The cable junction box on a welding robot's elbow needs a lid that also carries two cable glands.

Requirements, with places measured from the middle of the box's rim:
- The rim is 166 by 88 mm, and the lid must not overhang it. Four M4 threads lie at (±77, ±38).
- A foam gasket of the same outline lies between, 3 mm thick, pressed to 2.
- An M32 gland sits at (48, 14) and an M20 gland at (-48, 22). Both have 10 mm of thread; their lock nuts are 5 and 4 mm thick.
- A snagged cable may tug a gland with 100 N.
- Spatter and grinding dust land on it, and fitters handle it bare-handed.
- 300 a year.

A flat sheet is enough, since the rim is flat and the gasket does the sealing. I choose 2 mm S235. With the 5 mm nut it takes 7 of the gland's 10 mm of thread, and a 100 N tug on the M32 gland, which sits 29 mm from one pair of screws and 125 mm from the other, bends it at roughly 66 MPa, where the large hole leaves 53.5 mm of width to carry it. S235 yields at 235 MPa. Steel also shrugs off spatter that would mark or melt a plastic lid.

The plate is 164 by 86 with corners rounded 3, so it stays 1 mm inside the rim all round. The gland holes are 32.5 and 20.5 mm, half a millimetre over their threads, and the four screw holes are 4.5.

Everything is cut in one go by laser. Tumbling then dulls the edges for the fitters' hands, and the plate is painted.

The model, in build123d:

```python
"""Junction plate."""

from collections import namedtuple
from build123d import *

UP = Rot(0, 0, 0)
CLEAR = {3: 3.4, 4: 4.5, 5: 5.5, 6: 6.6, 8: 9, 10: 11, 12: 13.5, 16: 18}


def corners(width, length, x=0, y=0):
    return [(x + i * width / 2, y + k * length / 2) for i, k in ((1, 1), (-1, 1), (-1, -1), (1, -1))]


def level(frame, z):
    return frame * Pos(0, 0, z)


LID_T = 2
JUNCTION = (-268, -100, 82, 172)
SERVO_LEAD_D = 9
JUNCTION_SIZE = JUNCTION[1] - JUNCTION[0] - 4, JUNCTION[3] - JUNCTION[2] - 4
JUNCTION_BOLTS, JUNCTION_OUTLETS = corners(JUNCTION_SIZE[0] - 10, JUNCTION_SIZE[1] - 10), [(48, 14), (-48, 22)]
CableGland = namedtuple("CableGland", "m across height elbow cables")  # EN 62444; elbow: how far its outlet is turned forward; cables: diameter and place in the insert
WRIST_GLAND = CableGland(32, 36, 26, 0, [(SERVO_LEAD_D, -3.5, -5), (SERVO_LEAD_D, -3.5, 5), (6, 6, 0)])
J4_GLAND = CableGland(20, 24, 18, 26, [(SERVO_LEAD_D, 0, 0)])


def outline(points, frame=UP):
    """A sketch through the corners; a third number rounds that corner."""
    clockwise = sum(a[0] * b[1] - a[1] * b[0] for a, b in zip(points, points[1:] + points[:1])) < 0
    with BuildSketch(Plane(frame)) as sketch:
        Polygon(*[p[:2] for p in points[::-1 if clockwise else 1]], align=None)
        for x, y, *radius in points:
            if radius:
                fillet(sketch.vertices().sort_by_distance((x, y, 0))[0], radius[0])
    return sketch.sketch


def rectangle(x0, x1, y0, y1, radius=0):
    return [p + (radius,) * bool(radius) for p in ((x0, y0), (x1, y0), (x1, y1), (x0, y1))]


def centred(width, length, radius=0):
    return rectangle(-width / 2, width / 2, -length / 2, length / 2, radius)


def prism(points, frame, start, end, taper=0, mode=Mode.ADD):
    """Extrudes the corners along the frame's z."""
    extrude(outline(points, level(frame, start)), end - start, taper=taper, mode=mode)


def bores(points, d, start, end, frame=UP, mode=Mode.SUBTRACT):
    with Locations(*[frame * Pos(x, y, (start + end) / 2) for x, y in points]):
        Cylinder(d / 2, abs(end - start), mode=mode)


points = centred(*JUNCTION_SIZE, 3)
thickness = LID_T
holes = [(JUNCTION_BOLTS, CLEAR[4]), *[([at], gland.m + 0.5) for at, gland in zip(JUNCTION_OUTLETS, (WRIST_GLAND, J4_GLAND))]]
windows = ()

with BuildPart() as sheet:
    prism(points, UP, 0, thickness)
    for places, d in holes:
        bores(places, d, 0, thickness)
    for window in windows:
        prism(window, UP, 0, thickness, mode=Mode.SUBTRACT)

result = sheet.part
```
